Four M8 stainless tie rods hold a chemical pump together, in the open, between two end plates. Each rod needs a cover that keeps acid fumes and drips off it and gives the sensor cables something to be tied to. That is 2400 covers a year.

The plates are 209 mm apart before the rods are tightened and 208.9 mm after, with 9 mm holes for the rods. What sits between them includes a thick PTFE head that creeps, and the plates may come about 0.5 mm closer with time. The clamping force of 2.5 kN a rod must stay on that stack, so the cover may never carry any of it.

The head is the nearest neighbour: its edge is 9.7 mm from the rod's axis. The cover is stood in place before the second plate goes on, the rod is then pushed through, and the cover isn't fixed to anything. Surrounding air is at 0 to 40 °C.

A plain tube of the right length does all of this, so it is sawn from stock PVC tube, which stands the acid fumes and needs no coating. At 2400 a year one saw cut a piece is hard to beat.

The tube is 15 mm outside with a 3 mm wall. Its radius of 7.5 mm leaves 2.2 mm to the head. The 9 mm bore is loose on the M8 rod and matches the plates' holes, so the tube's end rests on the plate round the hole and can't slip into it. The wall is stiff enough for cable ties to be drawn tight.

The length decides whether the pump stays clamped. I cut it to 208.2 mm, 0.8 mm short of the gap. Tightening the rods presses the bellows' flange down by 0.1 mm, and after 0.5 mm of creep 0.2 mm is still free at 20 °C. Heat can take more than that. In 40 °C air the PVC grows by 0.29 mm (0.07 mm per metre and kelvin) and the 165 mm of aluminium between the plates by only 0.08 mm, while acid at 10 °C shrinks the 44 mm PTFE head by 0.05 mm. The tube is then about 0.07 mm too long and takes some of the rods' load, so 208.2 mm misses the need. It must be cut to 207.5 mm, with SLEEVE_PLAY at 1.5: that leaves about 0.6 mm for the saw's tolerance and for a little more creep. A tube cut to the full 209 mm would start to take the rods' load as soon as the PTFE settled.

The model, in CadQuery:

```python
"""Rod sleeve."""

import cadquery as cq

BASE_T = 12
REGISTER_H = 3
SLEEVE_D = 15
SLEEVE_WALL = 3
SLEEVE_PLAY = 0.8
CAP_H = 36
HEAD_T = 44
CYL_L = 126
STROKE, OVERRUN = 18, 2  # between the sensors; on to each stop
REACH = STROKE / 2 + OVERRUN
PISTON_H = 12
BUSH_FLANGE_T = 2
RETURN_L = BUSH_FLANGE_T + 2 * REACH + PISTON_H + REGISTER_H
Z_BASE = CAP_H
Z_HEAD = Z_BASE + BASE_T
Z_CYL = Z_HEAD + HEAD_T
Z_RETURN = Z_CYL + CYL_L
Z_TOP = Z_RETURN + RETURN_L
SLEEVE_L = Z_TOP - Z_HEAD - SLEEVE_PLAY
d = SLEEVE_D
bore = SLEEVE_D - 2 * SLEEVE_WALL
length = SLEEVE_L

result = cq.Workplane("XY").circle(d / 2).circle(bore / 2).extrude(length)
```
